We need 400 a year of the fixed ring for a small 78 Nm reducer. Two lobed discs push against pins that this ring holds, and it also carries the output's bearings. Zero is the plane between the discs; front is the output side.

- 24 pins, 4 x 12 mm, evenly on a 31.5 mm radius, centred on zero. They must not shift or rattle, and the discs need their inner sides free. The discs' lobes sweep out to 31.5 mm from the axis.
- Two bearings 55 x 68 x 7, each starting 6.2 mm from zero, one to the front and one to the rear.
- Front seal 66 x 74 x 4 ahead of its bearing. A 74 mm plate turns with the output from 20.2 on.
- Rear cover with a 74 mm pilot bore (4.9 deep, with a 74 x 1.5 O-ring in its mouth), its face 10.8 behind zero, held by four M3 x 12 screws (7 grip) on an 85 mm circle at 56.25, 123.75, 236.25 and 303.75°.
- Host: sixteen M3 on an 88 mm circle, evenly from 0°.

Oil mist outside, grease inside.

The pins need exact round seats, and a round hole is easier to hold than a groove. So I ream 24 full holes of 4 mm, then bore the ring to 63.3 mm, 0.15 mm clear of the lobes. That opens each hole just outside the pin's centre, and nearly half of every pin stays bedded in steel. Less than half a seat can't stop a pin from dropping inward; the discs do that. The bearings' outer rings overlap the pin ends and stop them endwise, with 12.4 - 12 = 0.4 mm of float. That misses the need: the pins can still shift and rattle endwise. The ring can stay as it is, but the pins must be ground to order, 12.37 mm long. With their length and the ring's 12.4 mm between the bearings each held within 0.01 mm either way, 0.01 to 0.05 mm is left, just enough to keep the bearings on their shoulders and not on the pins.

Both bearing seats are 67.98 mm for a firm fit and are ground in one holding, because the output's run-out depends on their alignment.

The seal's bore leaves a 2 mm wall in the 78 mm body, and the rim ends at 19.7, 0.5 mm short of the turning plate. A 95 mm flange, 9 mm thick, takes the host's bolts: 78/0.044/16 = 111 N each. The cover's M3 threads lie between them and are blind. Behind the flange a 73.97 mm spigot, 4.4 mm long, centres the cover and carries its O-ring, which keeps the grease in.

The ring is turned from hollow bar in 42CrMo4 and blackened.

CAD program (build123d, mm):

```python
"""Small housing."""

import math
from collections import namedtuple
from functools import cache
from types import SimpleNamespace as Sizes
from build123d import *

EDGE = 0.3  # lead-in on turned edges, bored seats, reamed holes and the ends of teeth
GAP = 0.2  # running room between faces
PILOT, LARGE_PILOT = 0.03, 0.05  # spigots of the covers, g6; f6 on the largest
SNUG = 0.02  # the main bearings' seats, m5 and N6; the larger seats in aluminium, N7; the key's seat, P9
FIRM = 0.01  # dowels, m6; smaller bearings' seats, k5 and M6
GROOVE_WIDE = 2
REAM_ROOM = 0.8  # under a blind reamed hole
PITCH = {3: 0.5, 4: 0.7, 5: 0.8, 6: 1, 8: 1.25}  # ISO metric coarse
CLEAR = {3: 3.4, 4: 4.5, 5: 5.5, 6: 6.6, 8: 9}
Ring = namedtuple("Ring", "bore outer wide")  # bearings, seals and needle cages
BEARING = {"688": Ring(8, 16, 5), "698": Ring(8, 19, 6), "6800": Ring(10, 19, 5), "6901": Ring(12, 24, 6),
           "6803": Ring(17, 26, 5), "6903": Ring(17, 30, 7), "6804": Ring(20, 32, 7), "6004": Ring(20, 42, 12), "6806": Ring(30, 42, 7),
           "6708": Ring(40, 50, 6), "6709": Ring(45, 55, 6), "30202": Ring(15, 35, 11.75), "HK0808": Ring(8, 12, 8), "HK1210": Ring(12, 16, 10),
           "HK1214-RS": Ring(12, 18, 14)}
Needles = namedtuple("Needles", "d count wall seal")
NEEDLES = {"HK0808": Needles(1.5, 15, 0.5, 0), "HK1210": Needles(1.5, 21, 0.5, 0), "HK1214-RS": Needles(2, 17, 1, 2)}
Drive = namedtuple("Drive", "flats long tip tight")
THRUST = 0.5  # hardened washers, which hold crank, cages and discs endwise where the crank runs in needle cups
CRANK_FLOAT, CUP_SUNK = 0.1, 0.1  # between the washers; the cups lie under the plates' faces, clear of them


def core(**sizes):
    c = Sizes(**sizes)
    c.half = c.disc + GAP  # from the middle to the main bearings
    c.back = c.half + c.main.wide
    c.crank_r = c.module * (c.sun + c.planet) / 2
    c.journal, c.cups = BEARING[c.crank_bearing], c.crank_bearing in NEEDLES
    c.face = c.half + THRUST * c.cups  # the inner faces of the carrier's two plates
    c.seat_deep = c.journal.wide + CUP_SUNK * c.cups
    c.cheek = c.half - CRANK_FLOAT / 2 * c.cups  # the eccentrics' outer faces
    c.ring_bore = 2 * c.pin_r + 0.3
    c.abut = c.main.bore + (c.main.outer - c.main.bore) * 0.3  # shoulder for the main bearing's inner ring
    c.rear = -c.back - c.lip  # the hold plate's rear face
    return c


SMALL = core(name="Small", pins=24, pin_r=31.5, pin=4, throw=1, disc=6, eye=14, main=Ring(55, 68, 7), lip=2.1, crank_bearing="HK0808", cage=Ring(12, 17, 6),
             module=0.5, sun=24, planet=48, drive=Drive(6, 5, 5, FIRM), gear_z=-15.8, post_r=19, post=10, post_long=4,
             screw=(4, 12), screws_at=(3,), dowel=(3, 12), dowel_at=-3.5)
LARGE = core(name="Large", pins=40, pin_r=77, pin=6, throw=1.5, disc=12, eye=46, main=Ring(140, 166, 13), lip=5, crank_bearing="30202", cage=Ring(20, 26, 12),
             module=1.5, sun=36, planet=30, drive=Drive(12.5, 9, 10, SNUG), gear_z=-31, post_r=48, post=30, post_long=22,
             screw=(8, 25), screws_at=(-13, 13), dowel=(8, 24), dowel_at=0)
SERVO_80 = Sizes(side=80, corner=6, pilot=70, circle=90, thread=6, shaft=19, shaft_long=40, bearing="6806", seal=Ring(32, 42, 7), neck=16,
                 clamp=Ring(22, 42, 15), clamp_screw=(6, 16), slit=3, short=4, collar=3.8, drive=LARGE.drive, gear_z=12.5, floor=10, web=10.5, o_ring=47,
                 screw=(4, 16), grip=10.5, screw_r=29.5, screws_at=(60, 105, 150, 210, 255, 300))  # 80 mm servo frame: pilot 70 x 3, circle 90, shaft 19 x 35 or 40
SIXTEEN = tuple(22.5 * k for k in range(16))
BETWEEN = (56.25, 123.75, 236.25, 303.75)
A = Sizes(core=LARGE, face=44.2, head=145, rim=39.2, body=181, outer=208, flange=(-0.8, -16.8), spigot=175, spigot_z=-28, seal=Ring(145, 170, 13), cord=2,
          bolt=6, bolt_r=97.5, bolts_at=tuple(11.25 * k for k in range(32) if k % 4), screw=(5, 12), screw_r=97.5, screws_at=tuple(range(0, 360, 45)), grip=4.5,
          red=-26.8, step=184, step_z=-33, tail=176, cavity=156, rear=-68, port_r=60, ports_at=(90, 270), under_mount=(11.25, 22.5, 337.5, 348.75),
          recess=85, recess_deep=7, tube_seal=Ring(38, 62, 7), eye=44, taps=(8, 57, 12), dowels=(8, 50.5, 8), small_taps=(4, 37, 7),
          tube_bore=33, tube_collar=44, sleeve_bore=39.5, sleeve_seat=48, sleeve_end=-48.5, wheel=63, pinion=18, wheel_hub=64, wheel_front=-41.5,
          wheel_shrink=0.08, tube_press=0.06, wave=Ring(40.2, 43, 1), wave_free=2.2)
A.offset = LARGE.module * (A.wheel + A.pinion) / 2
A.wheel_z = A.rear + SERVO_80.gear_z
C = Sizes(core=SMALL, face=27.2, head=66, rim=19.7, body=78, outer=95, flange=(-1.8, -10.8), spigot=74, spigot_z=-15.2, seal=Ring(66, 74, 4), cord=1.5,
          bolt=3, bolt_r=44, bolts_at=SIXTEEN, screw=(3, 12), screw_r=42.5, screws_at=BETWEEN, grip=7,
          red=-22.8, tail=72, cavity=66, rear=-31, mount_turn=-12, ports_at=(191.25, 11.25), port_z=-19,
          plate=74, plate_thick=7, plate_recess=1.5, plate_screw=(4, 6), plate_r=29.5, plate_sink=4, plate_dowel=(5, 10), plate_dowel_in=7,
          plate_dowel_r=19.7, taps=(4, 6), taps_apart=22, pilot=22, pilot_deep=1)
E = Sizes(core=SMALL, face=22.2, head=65, rim=18.2, body=95, outer=95, flange=(18.2, -8.8), spigot=74, spigot_z=-15.2, seal=Ring(65, 80, 4), cord=1.5,
          bolt=3, bolt_r=44, bolts_at=SIXTEEN, screw=(3, 20), screw_r=42.5, screws_at=BETWEEN, grip=15,
          ring_z=-19.8, rear=-28.8, floor=-24, ledge=49, ledge_z=-21.6, port_r=28.5, ports_at=(90, 270), lid_spigot=4,
          rim_taps_at=(11.25, 33.75, 78.75, 281.25, 326.25, 348.75), seams=(7.2, -3.8),
          sinks=(11, 24, 3), taps=(5, 26, 6), taps_apart=30, dowels=(5, 23, 6), recess=28, recess_deep=1.5, bearing_z=15.7, eye=18,
          hub=19, hub_top=24.2, bore=10, bore_deep=14)
UP, DOWN = (0, 0, 1), (0, 0, -1)
Holes = namedtuple("Holes", "kind d deep at way through sharp", defaults=(UP, False, False))


def polar(r, angles, z=0, x=0):
    return [(x + r * math.cos(math.radians(a)), r * math.sin(math.radians(a)), z) for a in angles]


def broken(profile):
    """A turned outline (diameter, z), listed counter-clockwise, with its outer corners chamfered; a third number is a chamfer of its own."""
    points, out = [complex(p[0] / 2, p[1]) for p in profile], []
    for k, p in enumerate(points):
        a, b = points[k - 1] - p, points[(k + 1) % len(points)] - p
        size = min(profile[k][2] if len(profile[k]) > 2 else EDGE, 0.45 * abs(a), 0.45 * abs(b))
        corner = size and p.real > 0 and (a.conjugate() * b).imag < -0.9 * abs(a) * abs(b)
        out += [p + size * a / abs(a), p + size * b / abs(b)] if corner else [p]
    return [(2 * p.real, p.imag) for p in out]


def section(profile):
    """The half section of a turned piece, to revolve about z."""
    with BuildSketch(Plane.XZ) as half:
        Polygon(*[(d / 2, z) for d, z in broken(profile)], align=None)
    return half.sketch


def tap_drill_deep(h):
    return h.deep + 2 * PITCH[h.d]


def groove_outline(h):
    with BuildSketch(Plane(origin=h.at[0], z_dir=h.way)) as ring:
        Circle(h.d / 2 + GROOVE_WIDE)
        Circle(h.d / 2, mode=Mode.SUBTRACT)
    return ring.sketch


def has_lead_in(h):
    return h.kind in ("seat", "ream") and not h.sharp


def cut_holes(*groups):
    """Cuts the holes into the part that is being built. Blind holes are drilled on, flat, past the tap or reamer."""
    for h in groups:
        if h.kind == "groove":
            extrude(groove_outline(h), h.deep, dir=-Vector(h.way), mode=Mode.SUBTRACT)
            continue
        with Locations(*[Plane(origin=at, z_dir=h.way) for at in h.at]):
            Cylinder(h.d / 2, h.deep, align=(Align.CENTER, Align.CENTER, Align.MAX), mode=Mode.SUBTRACT)
            if has_lead_in(h):
                Cone(h.d / 2 - EDGE, h.d / 2 + EDGE, 2 * EDGE, align=(Align.CENTER, Align.CENTER, Align.MAX), mode=Mode.SUBTRACT)
            if h.kind == "tap" and not h.through:
                Cylinder((h.d - PITCH[h.d]) / 2, tap_drill_deep(h), align=(Align.CENTER, Align.CENTER, Align.MAX), mode=Mode.SUBTRACT)
            if h.kind == "ream" and not h.through:
                Cylinder(h.d / 2 - 0.1, h.deep + REAM_ROOM, align=(Align.CENTER, Align.CENTER, Align.MAX), mode=Mode.SUBTRACT)


def tapped_for(screw, grip, at, way):
    d, long = screw
    return Holes("tap", d, math.ceil(2 * (long - grip + 1.5 * PITCH[d])) / 2, at, way)


def turned(profile, *holes):
    """A piece that is only turned and drilled."""
    with BuildPart() as piece:
        revolve(section(profile), Axis.Z)
        cut_holes(*holes)
    return piece.part


def seal_floor(u):
    return u.rim - u.seal.wide - GAP


def housing_profile(u, ring_bore=None):
    c, (front, rear) = u.core, u.flange
    bore, seat, spigot = ring_bore or c.ring_bore, c.main.outer - SNUG, u.spigot - (LARGE_PILOT if u is A else PILOT)
    if u.body < u.outer:
        outside = [(u.outer, rear, 0.6), (u.outer, front, 0.6), (u.body, front), (u.body, u.rim, 0.8)]
    else:  # a plain drum, with two fine vee grooves
        vees = [p for z in u.seams[::-1] for p in ((u.outer, z - 0.4, 0), (u.outer - 0.4, z, 0), (u.outer, z + 0.4, 0))]
        outside = [(u.outer, rear, 0.4), *vees, (u.outer, u.rim, 0.5)]
    return [(seat, u.spigot_z), (spigot, u.spigot_z, 0.6), (spigot, rear), *outside, (u.seal.outer, u.rim), (u.seal.outer, seal_floor(u)),
            (seat, seal_floor(u)), (seat, c.half), (bore, c.half, 0), (bore, -c.half, 0), (seat, -c.half)]


def pin_angles(c):
    return [360 * k / c.pins for k in range(c.pins)]


def housing_holes(u):
    c, (front, rear) = u.core, u.flange
    mouth, way = (front, UP) if u is E else (rear, DOWN)
    holes = [Holes("ream", c.pin, 2 * c.half, polar(c.pin_r, pin_angles(c), -c.half), DOWN, True, sharp=True),
             Holes("drill", CLEAR[u.bolt], front - rear, polar(u.bolt_r, u.bolts_at, mouth), way, True),
             tapped_for(u.screw, u.grip, polar(u.screw_r, u.screws_at, rear), DOWN)]
    return holes + ([Holes("tap", u.bolt, 3 * u.bolt, polar(u.bolt_r, u.rim_taps_at, front))] if u is E else [])


@cache
def make_small_housing():
    return turned(housing_profile(C), *housing_holes(C))


result = make_small_housing()
```
